- Carries the driven end of a robot's roller brush and the motor that turns it by chain.
- All positions (rearward, up) in mm from the brush axis.
- Beam end, 80 x 25 mm: two M6 bolts at (98.5, 43) and (98.5, -7). The beam spans heights -22 to 58.
- Brush side: 6001 bearing, 28 mm outside, 8 wide, flush with the beam's end.
- Same side: gearmotor at (141.7, 18), with a 32 mm pilot and four M5 threads on a 45 mm circle. It stands in a box that ends 175 behind.
- Outside: 06B chain, 42 links, 12-tooth sprockets, which must be tensioned. A 45 mm deep cover stands on four M4 posts at (139, 50), (135, -15), (0, 27.5) and (0, -27.5).
- Chain pull 380 N at the 7 N m peak. The motor sheds about 33 W, mostly through this plate.
- The brush's 62 mm hub must not touch the solar panel's glass if the robot tips. Nor may any other metal: a 3 mm polyurethane strip is glued under the plate's front end.
- 300 a year, for wet outdoor work.

Bearing, motor and beam all meet one plane, so one flat plate can hold the chain's centres true. I use 10 mm 6061: the bearing needs 8 mm and a 2 mm lip behind it, and the thick aluminium leads the motor's heat into the beam.

The laser cuts the outline and the motor's window. Seat, slots and threads are then machined in one set-up.

The chain is tensioned by sliding the motor, so window and bolt holes are slots with 3 mm of travel, 2.5 of it away from the brush. That takes up 5 mm of a 400 mm chain, about 1.2 percent of wear. At the narrowest, 1.5 mm of metal remains between window and bolt slots.

The outline covers the motor box at the rear, 80 mm high, and narrows to a nose of 34 mm radius, 3 mm beyond the hub. The cover can follow the same edge. Its posts screw into M4 threads right through the plate.

CAD program (build123d, mm):

```python
"""Drive plate.

The origin lies 147 behind and 32 above the brush axis. x points rearward (names in _Y) and y up (names in _Z);
z = 0 is the chain's side, z = 10 the side of brush, beam and motor.
"""

import math
from collections import namedtuple
from build123d import *

SHEET = 2                             # thickness of the chain's cover and the motor's box
LEAD_IN = 0.5                         # chamfer at the mouth of the bearing's seat
PITCH = {3: 0.5, 4: 0.7, 5: 0.8, 6: 1.0, 8: 1.25, 10: 1.5}
CLEAR = {3: 3.4, 4: 4.5, 5: 5.5, 6: 6.6, 8: 9.0}
B6001 = (12, 28, 8)
TUBE_H, TUBE_W, TUBE_WALL = 80, 25, 2
PLUG_W = 20
BEAM_REAR = -36.5
BEAM_TOP = 26
BEAM_Y, BEAM_Z = BEAM_REAR - TUBE_W / 2, BEAM_TOP - TUBE_H / 2
BEAM_FRONT, BEAM_FOOT = BEAM_REAR - TUBE_W, BEAM_TOP - TUBE_H
BEAM_BOLT_ZS = (BEAM_Z + 25, BEAM_Z - 25)
ARM_T = 10
BRUSH_Y = -147
BRUSH_Z = -32
NOSE_R, LIP_D, BRUSH_SEAT = 34, 24, B6001[1]                  # the bearing's seat is H7
MOTOR_BOX_REAR = 28
CHAIN_PITCH = 9.525
SPROCKET_TEETH = 12
CHAIN_LINKS = 42
CHAIN_SPAN = (CHAIN_LINKS - SPROCKET_TEETH) / 2 * CHAIN_PITCH
MOTOR_Z = BEAM_Z
MOTOR_Y = BRUSH_Y + math.sqrt(CHAIN_SPAN ** 2 - (MOTOR_Z - BRUSH_Z) ** 2)
BRUSH_MOTOR_PILOT, BRUSH_MOTOR_PCD = 32, 45
CHAIN_TAKE_UP = (-0.5, 2.5)           # the motor slides so far in its slots
POSTS = [(-8, 18), (-12, -47), (BRUSH_Y, BRUSH_Z + 27.5), (BRUSH_Y, BRUSH_Z - 27.5)]
Bore = namedtuple("Bore", "at along d depth tap tap_depth pitch sink", defaults=(None,) * 4)
UP = (0, 0, 1)
DOWN = (0, 0, -1)


def passing(size, at, along, wall, sink=None):
    """A clearance hole for a screw of that size, through one wall."""
    return Bore(at, along, CLEAR[size], wall + 0.5, sink=sink)


def tapped(size, at, along, depth):
    """A coarse thread, drilled three pitches deeper."""
    return Bore(at, along, round(size - PITCH[size] + 0.01, 1), depth + round(3 * PITCH[size]), size, depth)


def circle_of(count, diameter, first, centre=(0, 0)):
    turns = [math.radians(first + 360 * k / count) for k in range(count)]
    return [(centre[0] + diameter / 2 * math.cos(t), centre[1] + diameter / 2 * math.sin(t)) for t in turns]


BEAM_PLUG_Y = TUBE_W / 2 - TUBE_WALL - PLUG_W / 2      # the M6 bolts enter a plug in the beam's end, which lies against the beam's top and rear walls
ARM_BOLTS = [(BEAM_Y + BEAM_PLUG_Y, z) for z in BEAM_BOLT_ZS]
MOTOR_BOLTS = circle_of(4, BRUSH_MOTOR_PCD, 45)
ARM_BOLT_HOLES = [passing(6, (y, z, ARM_T), DOWN, ARM_T) for y, z in ARM_BOLTS]
DRIVE_PLATE_HOLES = [*ARM_BOLT_HOLES, *[tapped(4, (y, z, ARM_T), DOWN, ARM_T + 2) for y, z in POSTS]]
ON_FLOOR = (Align.CENTER, Align.CENTER, Align.MIN)


def at(point, z=UP, x=None):
    """A place whose z and x point the given ways."""
    return Plane(origin=point, z_dir=z, x_dir=x).location


def drill(bores):
    """Drills, taps and countersinks the part that is being built."""
    for b in bores:
        with Locations(at(b.at, b.along)):
            Cylinder(b.d / 2, b.depth, align=ON_FLOOR, mode=Mode.SUBTRACT)
            if b.tap:
                Cylinder(b.tap / 2, b.tap_depth, align=ON_FLOOR, mode=Mode.SUBTRACT)
            if b.sink:
                Cone(b.sink / 2, 0, b.sink / 2, align=ON_FLOOR, mode=Mode.SUBTRACT)
            with Locations((0, 0, b.depth)):
                Cone(b.d / 2, 0, 0.3 * b.d, align=ON_FLOOR, mode=Mode.SUBTRACT)


def tangents(circles):
    """The straights of a band laid anticlockwise round circles (x, y, r): (leaves one, meets the next)."""
    lines = []
    for (x0, y0, r0), (x1, y1, r1) in zip(circles, [*circles[1:], circles[0]]):
        normal = math.atan2(y1 - y0, x1 - x0) - math.acos((r0 - r1) / math.hypot(x1 - x0, y1 - y0))
        c, s = math.cos(normal), math.sin(normal)
        lines.append(((x0 + r0 * c, y0 + r0 * s), (x1 + r1 * c, y1 + r1 * s)))
    return lines


def hull(circles, inset=0):
    """The face that such a band encloses."""
    lines = tangents([(x, y, r - inset) for x, y, r in circles])
    with BuildSketch() as face:
        with BuildLine():
            for (a, b), (following, _) in zip(lines, [*lines[1:], lines[0]]):
                TangentArc(b, following, tangent=Line(a, b) % 1)
        make_face()
    return face.sketch


def pegs(places, d, height, way=UP, mode=Mode.ADD):
    with Locations(*[at(p, way) for p in places]):
        Cylinder(d / 2, height, align=ON_FLOOR, mode=mode)


def bored_seats(places, d, depth, way):
    """Each has a flat floor and a lead-in."""
    with Locations(*[at(p, way) for p in places]):
        Cylinder(d / 2, depth, align=ON_FLOOR, mode=Mode.SUBTRACT)
        Cone(d / 2 + LEAD_IN, d / 2, LEAD_IN, align=ON_FLOOR, mode=Mode.SUBTRACT)


CORNER_R = 2 * SHEET
NOSE = (BRUSH_Y, BRUSH_Z, NOSE_R)
KINK = (BEAM_FRONT, BEAM_TOP - CORNER_R, CORNER_R)
CASE_OUTLINE = [(MOTOR_BOX_REAR - CORNER_R, BEAM_TOP - CORNER_R, CORNER_R), KINK, NOSE, (MOTOR_BOX_REAR - CORNER_R, BEAM_FOOT + CORNER_R, CORNER_R)]


def bearing_seat(face, way):
    """The seat opens toward the brush; a lip behind it stops the outer ring."""
    pegs([(BRUSH_Y, BRUSH_Z, face)], LIP_D, ARM_T, (0, 0, way), Mode.SUBTRACT)
    bored_seats([(BRUSH_Y, BRUSH_Z, face)], BRUSH_SEAT, B6001[2], (0, 0, way))


def motor_slots(places, width):
    with Locations(*[(MOTOR_Y + y + sum(CHAIN_TAKE_UP) / 2, MOTOR_Z + z) for y, z in places]):
        SlotCenterToCenter(CHAIN_TAKE_UP[1] - CHAIN_TAKE_UP[0], width, mode=Mode.SUBTRACT)


def drive_plate_blank():
    with BuildSketch() as blank:
        add(hull(CASE_OUTLINE))
        motor_slots([(0, 0)], BRUSH_MOTOR_PILOT + 0.4)
    return blank.sketch


with BuildPart() as plate:
    with BuildSketch():
        add(drive_plate_blank())
        motor_slots(MOTOR_BOLTS, CLEAR[5])
    extrude(amount=ARM_T)
    bearing_seat(ARM_T, -1)
    drill(DRIVE_PLATE_HOLES)

result = plate.part
```
